One of four legs under a 15.7 kg drone, this piece leans outward by 20° and joins the body to a skid. Distances run up its axis from the centre of the skid, a 19.05 mm tube that it meets square. An M3 bolt crosses it at 24 mm, in the plane of the lean. A clamp on the battery box grips it from 426 to 440 mm, and a socket under the body from 491 mm to a floor at 527.6 mm; both are bored 19.15 mm. The drone touches down level at 1.5 m/s, its 17.7 J shared by four legs, and nothing may stay bent. Grass and dew are normal. 600 a year.

The leg has to be a spring, since I count on nothing else to take up the landing. Below the box clamp 426 mm stands free, and the lean turns an upward push into bending with a lever of 426 × sin 20° = 146 mm.

I take 19.05 mm tube with a 1.2 mm wall. A foot then gives 1 mm for every 64 N, and the landing peaks near 790 N a leg. That is 790 × 146 / 283 mm³ = 407 MPa, about 420 with the thrust along the tube. It would bend 6061 at 276 MPa; 7075 yields at 503 MPa.

The tube is sawn to 518 mm. With its top on the socket's floor, its lower end all but touches the skid, so a landing closes tube on tube. The 3.2 mm bolt hole, 14.4 mm from that end, lies where bending is small. Black anodising protects it.

The model, in CadQuery:

```python
"""Strut. z runs up its axis from its lower end, which lies 9.6 mm from the skid's centre; y lies in the plane of the lean."""

from math import cos, radians
import cadquery as cq

FRAME_T = 2.28
LEG_D, LEG_WALL = 19.05, 1.2
ARM_Z = 546
PLATE_GAP = 45
HALF_GAP = PLATE_GAP / 2
DECK_Z = ARM_Z - HALF_GAP
BELLY_Z = DECK_Z - FRAME_T
SPLAY = 20
FOAM_D = 34
SKID_Z = FOAM_D / 2
LEG_SPAN = (BELLY_Z - SKID_Z) / cos(radians(SPLAY))
SOCKET_FLOOR = 9
STRUT_L = round(LEG_SPAN - SOCKET_FLOOR - LEG_D / 2 - 0.5)
TEE_STRUT_BOLT = 24  # from the skid's centre to the axis of the bolt through the strut


def tube(d, wall, length):
    return cq.Workplane("XY").circle(d / 2).circle(d / 2 - wall).extrude(length)


STRUT_HOLE = TEE_STRUT_BOLT - (LEG_SPAN - SOCKET_FLOOR - STRUT_L)

bolt_hole = (
    cq.Workplane("XZ", origin=(0, 0, STRUT_HOLE))
    .circle(3.2 / 2)
    .extrude(LEG_D, both=True)
)

result = tube(LEG_D, LEG_WALL, STRUT_L).cut(bolt_hole)
```
